The part insulates the rear half of a small motor's stator and guides its wire. Heights count from the stator's rear face. The stack is 3.5 mm deep, and a twin part fills it from the front. Its eight slots lie between 2.6 mm wide poles, from 9.6 mm radius to an octagon 12.4 mm from centre to side. A needle lays 45 turns of 0.18 mm wire on each pole, five layers deep, and runs links from coil to coil that must stay off the rotor. A film lies at 1.8 mm. A 0.8 mm terminal board must be held at 0.5, with 1.2 mm holes 8.4 mm apart on a line 13.6 mm off-axis. Four coil ends go out to it at 1.5 mm pitch. Four bare lead tips, spread up to 2.5 mm to either side of the middle, pass 15.3 mm from the axis, near the iron's edge at 14. The lead bush's foot stands against that edge, and leaves a channel 5.8 mm wide and 2.4 mm deep from the rear face. The windings may reach 130 °C. Yearly need: 60,000.

Eight thin sleeves, walls and pegs in one piece mean moulding. I choose heat-stabilised PA6, which fills thin walls and can be staked.

The liner is 0.5 mm, the least our machine fills. Sleeves go 1.65 mm into the slots, so they stop just short of the twin at mid-stack. The outer wall and the guards at the pole shoes also rise 1.65 mm. The wire tops out at about 1.58 mm, so it stays below them, and 0.15 mm remains to the film.

In each corner a 0.8 mm post at 12.1 mm radius holds the links out from the rotor. Post and web are cut flat at 11.8 mm, to let the needle spread turns along the pole.

A shelf carries the board on two 1 mm pegs, whose ends are heat-staked into 1.8 mm heads. The program shows them staked. They are moulded straight, 1.6 mm long: 0.8 mm through the board, and 0.25 × 1.8² = 0.81 mm to fill the head. Four notches 0.5 mm wide park the coil ends. A skirt 5.6 mm wide hangs 1.6 mm down over the iron's edge, between it and the lead tips.

The part in CadQuery (millimetres):

```python
"""Rear insulator."""

import math

import cadquery as cq

WIDTH = 28
INNER_DRAFT = 6
POLES = 8
POLE_W = 2.6
SHOE_R = 9.6
YOKE_APOTHEM = 12.4
SLOT_R = 0.3
LINER = 0.5  # a thin-wall moulding machine would fill 0.35; this one fills no less
LINER_PLAY = 0.05
LINING = LINER + LINER_PLAY + 0.03  # from the iron to the wire, with the draft
ROOT_R = 0.2
SLEEVE_H = 1.65
WALL_H = 1.65  # the outer wall, the guards and the posts stand above the coils and their links
POST_D, POST_R = 0.8, 12.1  # a post in each corner of the wall holds the links out from the bore
WEB_W, WEB_L = 1.1, 1.5  # carries a post
NEEDLE_GAP = 1.2
NEEDLE_R = 11.8  # each slot is free to here, so that the needle can spread the turns along the pole
MOULD_DRAFT = 0.5
BOARD_T = 0.8
TERMINAL_PITCH = 1.5
PEG_PITCH, PEG_Y = 8.4, 13.6
PEG_D, PEG_HOLE_D = 1, 1.2
PEG_HEAD_D, PEG_HEAD_H = 1.8, 0.25
SHELF_W, SHELF_CHAMFER = 10.2, 0.2
SHELF_Y = WIDTH / 2 + LINER_PLAY + LINER
SKIRT_W, SKIRT_H = 5.6, 1.6  # covers the edge of the iron beside the leads' bare tips
WIRE_NOTCH_W = 0.5  # the winder parks each end of a phase in one


def row(pitch):
    """Four places in a row, centred."""
    return [(k - 1.5) * pitch for k in range(4)]


PEGS = [(-PEG_PITCH / 2, PEG_Y), (PEG_PITCH / 2, PEG_Y)]
POLE_ANGLES = [360 / POLES * k for k in range(POLES)]
SLOT_ANGLES = [a + 180 / POLES for a in POLE_ANGLES]


def around(radius, angles):
    """Places on a circle, each turned to face outward."""
    return [cq.Location((0, 0, 0), (0, 0, 1), a) * cq.Location((radius, 0, 0)) for a in angles]


def drafted(sketch, height, draft=MOULD_DRAFT):
    """A prism with sharp corners on each face of the sketch; it narrows away from the sketch, or widens if the draft is negative."""
    offset = -abs(height) * math.tan(math.radians(draft))
    prisms = []
    for face in sketch:
        wire = face.outerWire()
        end = wire.offset2D(offset, "intersection")[0].translate(cq.Vector(0, 0, height))
        prisms.append(cq.Solid.makeLoft([wire, end]))
    return cq.Workplane("XY").newObject(prisms)


def octagon(apothem):
    r = apothem / math.cos(math.pi / POLES)
    corners = [(r * math.cos(math.radians(a)), r * math.sin(math.radians(a))) for a in SLOT_ANGLES]
    return cq.Sketch().polygon(corners + corners[:1])


def winding_slots(inset):
    """The eight slots between the poles, or what is left of them inside a lining."""
    return (
        octagon(YOKE_APOTHEM - inset)
        .circle(SHOE_R + inset, mode="s")
        .push(around(SHOE_R, POLE_ANGLES))
        .rect(SHOE_R, POLE_W + 2 * inset, mode="s")
        .reset()
        .vertices()
        .fillet(max(SLOT_R - inset, ROOT_R))
        .reset()
    )


def slot_mouths(width):
    return cq.Sketch().push(around(SHOE_R, SLOT_ANGLES)).rect(3, width).reset()


def wire_post():
    """A post on a web that reaches in from a corner of the wall, both flat where the needle passes; x runs outward."""
    pin = (
        cq.Workplane("XY", origin=(0, 0, LINER))
        .circle(POST_D / 2)
        .extrude(WALL_H - LINER, taper=MOULD_DRAFT)
    )
    post = (
        cq.Workplane("XY")
        .center((WEB_L - WEB_W) / 2, 0)
        .slot2D(WEB_L, WEB_W)
        .extrude(LINER, taper=MOULD_DRAFT)
        .union(pin)
        .edges("%CIRCLE")
        .filter(lambda e: e.radius() < POST_D / 2 + 0.01)
        .fillet(ROOT_R / 2)
    )
    draft = math.radians(MOULD_DRAFT)
    flat = cq.Plane(
        origin=(NEEDLE_R - POST_R, 0, 0),
        xDir=(0, 1, 0),
        normal=(math.cos(draft), 0, -math.sin(draft)),
    )
    return post.cut(cq.Workplane(flat).rect(5, 5).extrude(-3))


def insulator_half():
    """Lines the slots nearly to the middle of the stack, caps the poles and walls the winding in; z = 0 is the face of the stack."""
    outside, inside = YOKE_APOTHEM - LINER_PLAY, SHOE_R + LINER_PLAY
    guards = (  # guards at the pole shoes
        cq.Workplane("XY", origin=(0, 0, LINER))
        .circle(inside + LINER)
        .extrude(WALL_H - LINER, taper=MOULD_DRAFT)
    )
    half = (
        cq.Workplane("XY")
        .placeSketch(octagon(outside))
        .extrude(WALL_H, taper=MOULD_DRAFT)
        .cut(drafted(octagon(outside - LINER), WALL_H, -MOULD_DRAFT).translate((0, 0, LINER)))
        .union(guards)
        .edges(cq.selectors.BoxSelector((-20, -20, LINER - 0.01), (20, 20, LINER + 0.01)))
        .fillet(ROOT_R)
        .cut(drafted(cq.Sketch().circle(inside), WALL_H, -MOULD_DRAFT))
        .union(drafted(winding_slots(LINER_PLAY), -SLEEVE_H))
    )
    for opening in (winding_slots(LINING), slot_mouths(NEEDLE_GAP)):
        half = half.cut(drafted(opening, WALL_H, -MOULD_DRAFT))
        half = half.cut(drafted(opening, -SLEEVE_H, -MOULD_DRAFT))
    post = wire_post().translate((POST_R, 0, 0))
    for angle in SLOT_ANGLES:
        half = half.union(post.rotate((0, 0, 0), (0, 0, 1), angle))
    return half


def rear_insulator_blank(peg_h):
    """The rear half also has a shelf with two pegs for the terminal board, a skirt over the edge of the iron, and notches for the wire's ends."""
    wall = YOKE_APOTHEM - LINER_PLAY - LINER / 2
    shelf = (
        cq.Workplane("XY", origin=(0, wall, 0))
        .box(SHELF_W, SHELF_Y - wall, LINER, centered=(True, False, False))
        .edges("|Z and >Y")
        .fillet(SLOT_R)
        .faces(">Z")
        .edges(">Y")
        .chamfer(SHELF_CHAMFER)
    )
    skirt = cq.Sketch().push([(0, SHELF_Y - LINER / 2)]).rect(SKIRT_W, LINER).reset()
    notches = (
        cq.Sketch()
        .push([(x, wall) for x in row(TERMINAL_PITCH)])
        .rect(WIRE_NOTCH_W, 2 * LINER)
        .reset()
    )
    pegs = cq.Workplane("XY", origin=(0, 0, LINER)).pushPoints(PEGS).circle(PEG_D / 2).extrude(peg_h)
    return (
        shelf.union(drafted(skirt, -SKIRT_H))
        .union(insulator_half())
        .cut(drafted(notches, WALL_H, -INNER_DRAFT).translate((0, 0, LINER + BOARD_T)))
        .union(pegs)
        .edges("%CIRCLE")
        .filter(lambda e: abs(e.Center().z - LINER) < 0.01 and abs(e.radius() - PEG_D / 2) < 1e-3)
        .fillet((PEG_HOLE_D - PEG_D) / 2)
    )


heads = (  # heat-staked over the board
    cq.Workplane("XY", origin=(0, 0, LINER + BOARD_T))
    .pushPoints(PEGS)
    .circle(PEG_HEAD_D / 2)
    .extrude(PEG_HEAD_H)
)

result = rear_insulator_blank(BOARD_T).union(heads)
```
